Under a robot's turret, a pinion walks round a fixed gear. Please close the space from below so nobody gets a finger in there.

Take the slewing axis and the top of the fixed platform as datum. The platform is 320 mm fore and aft by 292 mm across, with M4 threads on a 130 mm radius, fore, aft, left and right. The gear's round foot, 204 mm across, stands on it. The turning skirt is 412 mm across outside, and its lower edge is 10 mm up. The gear's underside is also 10 mm up. The pinion's end screw sweeps round at 171 mm radius, only 3.7 mm above the platform.

Four link heads, 44 mm round, turn on crosswise axes 15 mm below the platform's top, at 130 mm fore and aft. They begin 146 mm out to each side. Expect mud and water. We build 30 robots a year.

Height decides this one. The pinion's screw passes 3.7 mm above the platform, so a flat 2 mm sheet fits beneath it with 1.7 mm to spare; a 4 mm one would be hit. I laser cut it from 5052-H32 aluminium, which stands the wet.

The disc is 412 mm across, the same as the skirt, and leaves an 8 mm gap under the skirt's edge. A 206 mm hole clears the gear's foot by 1 mm all round.

The link heads rise 7 mm above the platform, so four notches open to the rim let them through. At the sheet's underside a head is 32 mm wide; the 44 mm notch leaves 6 mm on the side toward the middle. On the other side it runs out past the rim, so no sheet stands beside the head there.

Four 4.5 mm holes match the platform's threads. Low button heads, 2.2 mm high, stay clear of the gear above.

The part in CadQuery (millimetres):

```python
"""Slew guard. It closes the turret's skirt from below, so that no finger reaches the gears."""

import cadquery as cq

CLEAR = {3: 3.4, 4: 4.5, 5: 5.5, 6: 6.6, 8: 9, 10: 11}
SIDES = {-1: "left", 1: "right"}
LINK_BOSS_D = 44
PLATFORM = (320, 292, 30)
PLATFORM_PINS = (-130, 130)
SLEW_HUB = 204
SKIRT_R = 203
SKIRT_T = 3
SLEW_GUARD_T = 2
SLEW_GUARD_SCREW_R = 130


notches = (
    cq.Workplane("XY")
    .pushPoints([(x, s * (PLATFORM[1] / 2 + 39)) for x in PLATFORM_PINS for s in SIDES])
    .rect(LINK_BOSS_D, 80)
    .extrude(SLEW_GUARD_T)
    .edges("|Z")
    .fillet(3)
)

guard = (
    cq.Workplane("XY")
    .circle(SKIRT_R + SKIRT_T)
    .circle((SLEW_HUB + 2) / 2)
    .extrude(SLEW_GUARD_T)
    .cut(notches)
)

screw_holes = (
    cq.Workplane("XY")
    .polarArray(SLEW_GUARD_SCREW_R, 0, 360, 4)
    .circle(CLEAR[4] / 2)
    .extrude(SLEW_GUARD_T)
)

result = guard.cut(screw_holes)
```
